- Holds a drone's neighbouring arm in its folded place during transport; stands upright in flight.
- Datum: the hook's pivot, an M4 screw. x points level toward the stowed arm, y up; the hook swings 90° in this plane.
- The stowed arm is a level tube, 30 mm across. Its axis crosses the plane at x 48.2, y 14.1 mm, at 25° to the plane's normal.
- The hook is first tipped 59° forward from upright. The tube then swings in under its tip, while the arm's folded blades pass over the hook, their lowest edge at about y 65 mm. The hook comes down over the tube in the last 31°.
- A fixed stop block beside the pivot has its near face at x −6.3 mm and its underside at y 3 mm. It should limit both ends of the swing.
- Load: about 40 N sideways from the tube when the stowed machine is jolted at 3 g.
- Sun, pesticides, rough hands.
- Six per machine, 1,800 a year.

A closed grip that swings down over a tube suggests a C on a short stalk. It is injection moulded in PA6-GF30, parted in its middle plane.

The tube crosses at an angle, so a hook 9 mm thick sees it as 30 / cos 25° + 9 × tan 25° = 37.3 mm wide. The C is 38.5 mm inside, and its centre lies 2 mm under the tube's. That leaves about 0.2 mm at the tightest place, so the arm doesn't rattle much. The tip and the jaw opposite it follow arcs round the pivot; otherwise they would strike the tube on the way down. Tipped by 59°, the hook has its tip about 8 mm above the incoming tube, and its back reaches y 62.7 mm, some 2 mm under the blades.

The C tapers from 9 mm over the tube to 6.5 mm on its far side and 5 mm at the tip. Pockets leave a 3 mm web, which keeps the walls even for moulding. At the thick part, 40 N × 24 mm / 118 mm³ is about 8 MPa.

The stalk's back meets the stop block when the hook is upright, and a short tail meets it when closed.

The model, in CadQuery:

```python
"""Arm hook. A C on a short stalk. Tip and jaw curve round the pivot, so that they pass the tube. The stalk's back meets the stop when it is raised, and the tail when it is closed."""

import math
import cadquery as cq

ARM_STEP = 60
DRAFT = 0.75
PIVOT, FOLD = (296, -29), 115
HOOK_AT = (299, 33, -14)
HOOK_HEADING = 10
HOOK_SWING = 90
HOOK_EYE = 6
HOOK_T, HOOK_BORE, HOOK_WIDTHS, HOOK_NOSE, HOOK_WEB, HOOK_POCKET = 9, 38.5, (9, 6.5, 5), 11, 3, 3  # the C's widths at its back, its top and its tip; the angle of the tip about the pivot
HOOK_DROP = 2


def polar(radius, angle):
    return cq.Vector(radius * math.cos(math.radians(angle)), radius * math.sin(math.radians(angle)), 0)


def turn(x, y, angle):
    """A point turned about the origin."""
    return polar(math.hypot(x, y), math.degrees(math.atan2(y, x)) + angle)


def arc_slot(workplane, arc, width):
    """The outline of a slot along an arc, on a workplane."""
    (a, m, b), (along_a, along_m, along_b) = [[f(t) for t in (0, 0.5, 1)] for f in (arc.positionAt, arc.tangentAt)]
    side_a, side_m, side_b = [cq.Vector(-t.y, t.x, 0) * (width / 2) for t in (along_a, along_m, along_b)]
    start = a - side_a
    return (
        workplane.moveTo(start.x, start.y)
        .threePointArc(m - side_m, b - side_b)
        .threePointArc(b + along_b * (width / 2), b + side_b)
        .threePointArc(m + side_m, a + side_a)
        .threePointArc(a - along_a * (width / 2), start)
        .close()
    )


HOOK_PLANE = cq.Plane(
    origin=HOOK_AT,
    xDir=polar(1, HOOK_HEADING),
    normal=polar(1, HOOK_HEADING - 90) + cq.Vector(0, 0, math.tan(math.radians(DRAFT))),
)
folded = cq.Vector(*PIVOT, 0) + turn(0, -PIVOT[1], -FOLD)
FOLDED_AT, FOLDED_DIR = turn(folded.x, folded.y, ARM_STEP), polar(1, ARM_STEP - FOLD)
middle = HOOK_PLANE.origin - HOOK_PLANE.zDir * (HOOK_T / 2)
distance = (middle - FOLDED_AT).dot(HOOK_PLANE.zDir) / FOLDED_DIR.dot(HOOK_PLANE.zDir)
HOOK_GRIP = HOOK_PLANE.toLocalCoords(FOLDED_AT + FOLDED_DIR * distance)
HOOK_CENTRE = turn(HOOK_GRIP.x, HOOK_GRIP.y - HOOK_DROP, HOOK_SWING)
HOOK_STOP = (HOOK_EYE + 0.3, 3)  # the stop block's near face, behind the pivot, and its underside above it
HOOK_HOLE = 4.2

(near, under), (back, top, tip), bore = HOOK_STOP, HOOK_WIDTHS, HOOK_BORE / 2
reach, lean = HOOK_CENTRE.Length, math.degrees(math.atan2(HOOK_CENTRE.y, HOOK_CENTRE.x))
swell = polar(back - top, lean + 90)
heel = (HOOK_CENTRE + swell).y - math.sqrt((bore + top) ** 2 - ((HOOK_CENTRE + swell).x + near) ** 2)
tail = [turn(x, y, HOOK_SWING) for x, y in ((0, under), (-near - 3.5, under), (-near - 3.5, -1), (-3, -4.5))]
jaw = polar(reach - bore, 84)
nose = lean - HOOK_NOSE

# The outline, as a thin sheet with its top on XY
shape = (
    cq.Workplane("XY")
    .moveTo(-near, heel)
    .threePointArc(HOOK_CENTRE + polar(bore + back, lean + 90), HOOK_CENTRE + swell + polar(bore + top, lean))
    .tangentArcPoint(polar(reach + bore + tip, nose), relative=False)
    .threePointArc(polar(reach + bore + tip / 2, nose) + polar(tip / 2, nose - 90), polar(reach + bore, nose))
    .threePointArc(polar(reach + bore, lean - HOOK_NOSE / 2), polar(reach + bore, lean))
    .threePointArc(HOOK_CENTRE + polar(bore, lean + 90), polar(reach - bore, lean))
    .threePointArc(polar(reach - bore, (lean + 84) / 2), jaw)
    .lineTo(HOOK_EYE - 0.5, 0)
    .lineTo(-3, -4)
    .lineTo(-near, under - 1)
    .close()
    .extrude(-1)
    .edges(
        cq.selectors.NearestToPointSelector((-near, heel, -0.5))
        + cq.selectors.NearestToPointSelector((jaw.x, jaw.y, -0.5))
    )
    .fillet(4)
    .union(cq.Workplane("XY").circle(HOOK_EYE).extrude(-1))
    .union(cq.Workplane("XY").polyline([(p.x, p.y) for p in tail]).close().extrude(-1))
)
part = shape.faces(">Z").wires().toPending().extrude(HOOK_T / 2, combine=False, taper=DRAFT)

# A pocket in each side leaves an I section
back_centre, back_radius = HOOK_CENTRE + swell * 0.5, bore + top / 2 + 0.3
back_line = cq.Edge.makeThreePointArc(*[back_centre + polar(back_radius, lean + 8 + a) for a in (0, 86, 172)])
tip_line = cq.Edge.makeThreePointArc(
    back_centre + polar(back_radius, lean + 8 + 0.03 * 172),
    polar(reach + bore + top / 2 - 0.2, lean - 2),
    polar(reach + bore + tip / 2 + 0.2, lean - HOOK_NOSE + 2),
)
depth = (HOOK_T - HOOK_WEB) / 2
narrowing = 2 * depth * math.tan(math.radians(2))

for line, width in ((back_line, HOOK_POCKET), (tip_line, HOOK_POCKET - 1)):
    rim = arc_slot(cq.Workplane("XY", origin=(0, 0, HOOK_T / 2)), line, width)
    part = part.cut(arc_slot(rim.workplane(offset=-depth), line, width - narrowing).loft())

for (x, y), (dx, dy), width in (
    ((-8, 25.7), (-6, 0), HOOK_POCKET + 0.6),
    ((-1, 16.5), (-0.4, 8.5), 2 * HOOK_POCKET),
):
    length, angle = 2 * math.hypot(dx, dy) + width, math.degrees(math.atan2(dy, dx))
    part = part.cut(
        cq.Workplane("XY", origin=(x, y, HOOK_T / 2))
        .slot2D(length, width, angle)
        .workplane(offset=-depth)
        .slot2D(length - narrowing, width - narrowing, angle)
        .loft()
    )

result = (
    part.mirror("XY", union=True)
    .cut(cq.Workplane("XY").circle(HOOK_HOLE / 2).extrude(HOOK_T / 2, both=True))
)
```
